Lamp bodies for the front of a model submarine, two per boat, working under 0.5 m of fresh water.

Measure from the centre of the front face, backward along the lamp's axis. The light is a 3 mm LED with a 3.8 mm flange, 5.2 mm from the flange's back to the tip, and two legs 2.5 mm apart and 4 mm long. Its lens should stand out in front. Two 0.5 mm wires come from behind and are soldered to the legs inside; both ends have to be sealed.

The body is carried by a straight 2 mm steel rod, parallel to it and 3.9 mm to one side, which is free from 2 mm behind the face. Near the face a frame arm crosses, with its surface 2.9 mm from the lamp's axis. The lamp carries no load but knocks.

The crossing arm sets the diameter: at 2.9 mm from the axis it allows a barrel of 5.4 mm with 0.2 mm to spare. Thin walls with a fine stepped bore suit resin printing, and resin is watertight as it comes, so only the two ends need sealing.

From the front, a seat of 4.1 mm, 2.5 mm deep, sinks the flange and leaves a ring of epoxy round it; the lens stands 2.7 mm proud. Behind it a 3.3 mm bore gives room for legs and solder joints. The last 3.5 mm narrow to 2 mm, a plug of epoxy round the two wires. The whole is 14.5 mm long.

A saddle, 10 mm long and 3.2 mm wide, grows from one side. Its groove of 2.3 mm fits the rod with room for glue, and wraps less than half of it, so the lamp is simply pushed on from the side. It starts 2.5 mm back, clear of the arm.

The model, in build123d:

```python
"""Headlamp housing. Its front face is at z = 0; the saddle for the bar looks toward +x."""

from build123d import *

GLUE = 0.3
TOP = (Align.CENTER, Align.CENTER, Align.MAX)
POTTING_D = 2
POTTING_L = 3.5
LED3 = (3, 3.8, 5.2)  # 3 mm LED
ROD_D = 2
LAMP_D = 5.4
LAMP_L = 14.5
LAMP_OFF = 3.9
LAMP_SEAT_D, LAMP_SEAT_L = LED3[1] + GLUE, 2.5  # the LED is sunk in it, and epoxy fills it round flange and lens
LAMP_BORE, LAMP_BORE_L = LED3[0] + GLUE, LAMP_L - POTTING_L

with BuildPart() as housing:
    Cylinder(LAMP_D / 2, LAMP_L, align=TOP)
    fillet(housing.edges().sort_by(Axis.Z)[0], 1)
    with BuildSketch(Plane.XY.offset(-LAMP_SEAT_L)):
        Rectangle(LAMP_OFF - 0.4, ROD_D + 1.2, align=(Align.MIN, Align.CENTER))
        with Locations((LAMP_OFF, 0)):
            Circle((ROD_D + GLUE) / 2, mode=Mode.SUBTRACT)
    extrude(amount=LAMP_SEAT_L + 2 - LAMP_L)
    CounterBoreHole(POTTING_D / 2, LAMP_BORE / 2, LAMP_BORE_L)
    Hole(LAMP_SEAT_D / 2, LAMP_SEAT_L)

result = housing.part
```
